- Gripping face of a robot's finger; two fingers an arm, so 80 a year.
- Bonded to a flat plastic face, 24 mm wide and 60 mm long; beyond it, both ends of the plastic block are rounded to 1 mm.
- With the gripper shut, the two plastic faces stand parallel and 6 mm apart, and the pads should just meet.
- Each finger swings on a pivot, up to 28° outward, so the open pads gape toward the tips.
- Grip force: 40 N.
- Must hold 2 kg by friction between the two pads: metal handles, plastic bottles, wood.
- Wears, and gets handled with oily fingers; the users replace it themselves.

Each pad carries half the weight, 9.8 N, at a grip of 40 N, so on thin things, between nearly parallel pads, it needs a friction coefficient of at least 0.25. On a 65 mm bottle each pad leans about 20° and also pushes the bottle toward the tips with 40 × tan 20° = 14.6 N. With the fingers level and the bottle upright, that takes √(9.8² + 14.6²) / 40 = 0.44. Clean, dry rubber gives about 0.5 to 1 on metal, plastic and wood, so it holds. With the fingers pointing down, weight and push add up to a need of 0.62, which smooth plastic may not give. At 0.5 the pads hold only (40 × 0.5 − 14.6) × cos 20° = 5.1 N each, or about 1 kg in all: thick things heavier than that must be lifted from the side.

NBR also stands the oil from hands, but a film of oil can take the friction below 0.25, and the load then slips. The 65 mm bottle slips out below tan 20° = 0.36, even when it is empty. The pads must be washed with soapy water and dried before a heavy lift, and before any lift of a thick thing.

Half of the 6 mm gap makes the pad 3 mm thick, a stock sheet thickness. It covers the whole 24 × 60 mm face, so small things can be held anywhere along the finger, and the pressure over the full area is only 40 / 1,440 = 0.03 MPa. The pad stops where the flat face does: at the block's full length of 62 mm, 1 mm at each end would hang unbonded over the rounded edge, where it can catch and peel.

A flat blank like this is cut from sheet by laser, with no tool to pay for. The corners are rounded to 2 mm, because a sharp corner is where a bonded pad starts to peel.

The part in build123d (millimetres):

```python
"""Pad."""

from build123d import *

FINGER_BASE = (-20, 28)
TIP_HALF = 12
PAD_SPAN, PAD_BLOCK, PAD = (53, 116), 12, 3


def outline(points, radius=0):
    """A face through (u, v) or (u, v, corner radius)."""
    face = Face(Wire.make_polygon([(p[0], p[1], 0) for p in points]))
    face = face if face.normal_at().Z > 0 else Face(Wire.make_polygon([(p[0], p[1], 0) for p in reversed(points)]))
    for p in points:
        if r := (p[2] if len(p) > 2 else radius):
            face = face.fillet_2d(r, [face.vertices().sort_by_distance((p[0], p[1], 0))[0]])
    return face


def oblong(u0, u1, v0, v1, radius=0):
    return outline([(u0, v0), (u1, v0), (u1, v1), (u0, v1)], radius)


def plane_y(y):
    """Sketch plane with (x, z) at y; it extrudes toward -y."""
    return Plane.XZ.offset(-y)


def drilled(builder, holes):
    """Cuts the holes, and keeps them and the blank with the piece for its programs."""
    blank, cutters = builder.part, []
    for h in holes:
        plane = Plane(h.at, z_dir=h.along)
        cutters.append(Solid.make_cylinder(h.d / 2, h.depth, plane))
        if h.kind == "tap":  # the tap drill goes three pitches further
            cutters.append(Solid.make_cylinder((h.d - h.pitch) / 2, h.depth + 3 * h.pitch, plane))
        if h.kind == "ream":
            cutters.append(Solid.make_cylinder(h.d / 2 - 0.05, h.depth + 0.8, plane))
        if h.kind == "countersink":
            cutters.append(Solid.make_cone(h.sink[0] / 2, 0, h.sink[0] / 2, plane))
        elif h.sink:
            cutters.append(Solid.make_cylinder(h.sink[0] / 2, h.sink[1], plane))
    piece = blank.cut(*cutters) if cutters else blank
    piece.blank, piece.holes = blank, holes
    return piece


with BuildPart() as pad:
    with BuildSketch(plane_y(FINGER_BASE[0] - PAD_BLOCK)):
        add(oblong(-TIP_HALF, TIP_HALF, PAD_SPAN[0] + 1, PAD_SPAN[1] - 2, 2))  # only the flat of the block, between its rounded edges
    extrude(amount=PAD)

result = drilled(pad, [])
```
